- A steam autoclave's hot pot sits in a moulded base with electrical parts inside. This ring closes the gap between them, so that splashes and wiping water stay out.
- Datum: top of the base's rim, and the pot's axis.
- Base rim: flat, 3 mm wide, 265.1 mm outside diameter.
- Pot: 264 mm outside diameter. Its lower corner has 18 mm radius, centred 114 mm from the axis and 12.1 mm above the rim.
- The ring is laid on the base, which is then pushed up to the pot and screwed against metal spacers. These fix the distance; the ring carries no weight.
- The pot reaches 140 °C, up to eight times a day.
- Needed: 2,000 a year.

The ring must stay elastic against a pot at 140 °C and fill a gap between a round corner and a flat rim. Silicone stands that heat, and compression moulding gives the section in one piece without a joint.

- **Inner face:** an arc about the same centre as the pot's corner, but of 17.1 mm radius instead of 18. The pot therefore presses 0.9 mm into the rubber all along the face. The spacers set this squeeze, not the force on the screws.
- **Underside:** flat on the rim, with a lip that hangs 1 mm down outside it. The lip centres the ring and stops the pot from dragging it inward during assembly.
- **Outside:** its lower edge stands 2 mm proud of the rim, so water running down the pot drips off past the joint. The bulge is rounded at 5 mm radius for wiping.
- **Height:** 7.5 mm above the rim.

The model, in FreeCAD:

```python
"""Base seal. It sits on the base's rim, and the pot's corner presses into it."""

from math import cos, radians, sqrt, tan

import FreeCAD as App
import Part
from FreeCAD import Vector

FLOOR_Z = 76
POT_R = 132
POT_FLAT, POT_DISH, POT_CORNER = 99, 20, 18  # radius of the floor's flat, slope in degrees of the cone from there to the wall, radius of the corner between cone and wall
CORNER_Z = FLOOR_Z + (POT_R - POT_FLAT) * tan(radians(POT_DISH)) + POT_CORNER * tan(radians(45 - POT_DISH / 2))
BASE_R = 131
BASE_H = 88.5
BASE_DRAFT = 1


def base_radius(z):
    return BASE_R + z * tan(radians(BASE_DRAFT))


rim, centre, high = base_radius(BASE_H), CORNER_Z - BASE_H, 7.5
corner = POT_CORNER - 0.9


def on_pot(z):
    return Vector(POT_R - POT_CORNER + sqrt(corner**2 - (centre - z) ** 2), 0, z)


# the outer lip is rounded between its two slopes
lip_r = 5
foot, lip, top = Vector(rim + 2, 0, -1), Vector(rim + 2.8, 0, 4), Vector(rim + 1.5, 0, high)
down = (foot - lip).normalize()
up = (top - lip).normalize()
half_turn = (lip - foot).getAngle(top - lip) / 2
setback = lip_r * tan(half_turn)
lip_start = lip + down * setback
lip_mid = lip + (down + up).normalize() * (lip_r / cos(half_turn) - lip_r)
lip_end = lip + up * setback

profile = Part.Wire([
    Part.makePolygon([on_pot(0), Vector(rim, 0, 0), Vector(rim, 0, -1), foot, lip_start]),
    Part.Arc(lip_start, lip_mid, lip_end).toShape(),
    Part.makePolygon([lip_end, top, on_pot(high)]),
    Part.Arc(on_pot(high), on_pot(high / 2), on_pot(0)).toShape(),
])

result = Part.Face(profile).revolve(Vector(0, 0, 0), Vector(0, 0, 1), 360)
Part.show(result)
```
